One spring contact joins a blade of an RJ45 plug to a circuit board, and on its way changes places with its neighbour. Datum: x rearward from the jack's front, y from the contact's own solder hole, z up from the jack's axis.

- Plug blade: in the lane at y -1.02. It touches near x 7.7 and lifts the spring 0.55 mm from a centre line at z 1.55. Press on it with at least 1 N.
- Rest for the free tip: a sill at z 0.6, x 9.7 to 10.9, in a slot 0.6 mm wide.
- Holder: hole 0.43 x 0.38 mm at y 0, z 5.95, entered from the front at x 10.2.
- Board: x 12.2 to 13.8, hole 0.7 mm.
- Neighbours: lanes 1.02 mm apart; the crossing contact's centre line runs at z 5.05.
- Nothing may reach forward of x 2.1.
- 1.5 A, 750 matings, -10 to 60 °C.
- 1,500,000 a year.

Spring force and 1.5 A in one thin strip point to phosphor bronze. It is progressively stamped from 0.4 mm stock and gold-plated over nickel for the matings.

The strip runs forward from the board, loops back near x 2.2 and slopes down at 17° onto the blade. The loop puts a long spring into a short depth. Its inside radius is 0.8 mm, two thicknesses. It is 0.65 mm wide where it bends, leaving 0.37 mm to the next lane, and 0.45 mm wide at the blade. That section carries 1.5 / 0.18 = 8.3 A/mm². I estimate 1.4 N on the blade, to be tested. This counts on a preload: the program draws the contact as it rests on the sill, and the sloping leg must be formed 2.5° steeper, at 19.5°, so that its tip presses there. Formed as drawn, it would lose 5.3 x tan 2.5° = 0.23 of 0.78 mm of travel at the blade, and press with only about 1.0 N, which leaves no margin.

The upper leg steps 1.02 mm sideways between x 3.9 and 5.9. At z 5.95 it passes 0.5 mm clear of the contact below.

A shoulder 0.9 mm wide seats on the holder at x 10.2, and small tangs bite into the hole. The pointed tail passes 0.6 mm through the board for soldering.

CAD program (CadQuery, mm):

```python
"""High contact, drawn as it rests on the sill; before it is fitted, its sloping leg is 2.5 degrees steeper."""

from math import cos, radians, sin, tan
import cadquery as cq

PITCH = 1.02
AXIS_Z = 10
CONTACT_T, CONTACT_W, LOOP_W, CONTACT_R, CONTACT_SLOPE = 0.4, 0.45, 0.65, 0.8, 17
HIGH_Z = 5.95
LOOP_X = 2.4
TIP_X = 10.2
TAIL_X = 14.4
TAPER_X, CROSS_X, POINT = (3.6, 4.8), (3.9, 5.9), 0.3
TOUCH_X, TOUCH_Z = 7.7, 1.55  # a plug's blade lifts the contact 0.55 here
HEAD_X = 10.2
BACK_X = 10.9
SHOULDER = 0.9
TANG = 0.1


def mirrored(half, about=0):
    """An outline from its upper half, whose heights count from a middle line."""
    return [(u, about + v) for u, v in half] + [(u, about - v) for u, v in reversed(half)]


def lean(depth, draft):
    return depth * tan(radians(draft))


def contact_side(top, hand):
    """One side (x, z) of the bent strip, with sharp corners: hand is 1 outside the loop, -1 inside."""
    t, slope = hand * CONTACT_T / 2, radians(CONTACT_SLOPE)
    x = LOOP_X - t
    return [
        (TAPER_X[0], top + t),
        (x, top + t),
        (x, TOUCH_Z + lean(TOUCH_X - x, CONTACT_SLOPE) - t / cos(slope)),
        (TIP_X - t * sin(slope), TOUCH_Z + lean(TOUCH_X - TIP_X, CONTACT_SLOPE) - t * cos(slope)),
    ]


def contact_flank(cross, hand):
    """One edge (x, y) of the upper leg: the step to the neighbour's place, a shoulder that seats on the carrier, a tang that bites into it, and the tail's point."""
    w, loop, s = CONTACT_W / 2, LOOP_W / 2, SHOULDER / 2
    edge = [(CROSS_X[1], loop), (HEAD_X - SHOULDER, loop), (HEAD_X - SHOULDER, s), (HEAD_X, s), (HEAD_X, w), (BACK_X, w), (BACK_X, w + TANG), (BACK_X + 0.5, w), (TAIL_X - POINT, w), (TAIL_X, w - 0.1)]
    return [(x, cross + hand * loop) for x in (TAPER_X[0], CROSS_X[0])] + [(x, hand * y) for x, y in edge]


top = HIGH_Z
cross = -PITCH

# a looped spring with a solder tail on y = 0; it is wide where it bends, and narrow where it enters the plug
loop = (
    cq.Workplane("XZ", origin=(0, cross, 0))
    .polyline(contact_side(top, 1) + contact_side(top, -1)[::-1])
    .close()
    .extrude(LOOP_W, both=True)
)
for x, radius in ((LOOP_X + CONTACT_T / 2, CONTACT_R), (LOOP_X - CONTACT_T / 2, CONTACT_R + CONTACT_T)):
    loop = loop.edges("|Y").filter(lambda e: abs(e.Center().x - x) < 0.01).fillet(radius)

plan = [(0, LOOP_W / 2), (TAPER_X[0], LOOP_W / 2), (TAPER_X[1], CONTACT_W / 2), (TAIL_X, CONTACT_W / 2)]
width = cq.Workplane("XY").polyline(mirrored(plan, cross)).close().extrude(AXIS_Z, both=True)

upper_leg = (
    cq.Workplane("XY", origin=(0, 0, top))
    .polyline(contact_flank(cross, 1) + contact_flank(cross, -1)[::-1])
    .close()
    .extrude(CONTACT_T / 2, both=True)
)

result = loop.intersect(width).union(upper_leg)
```
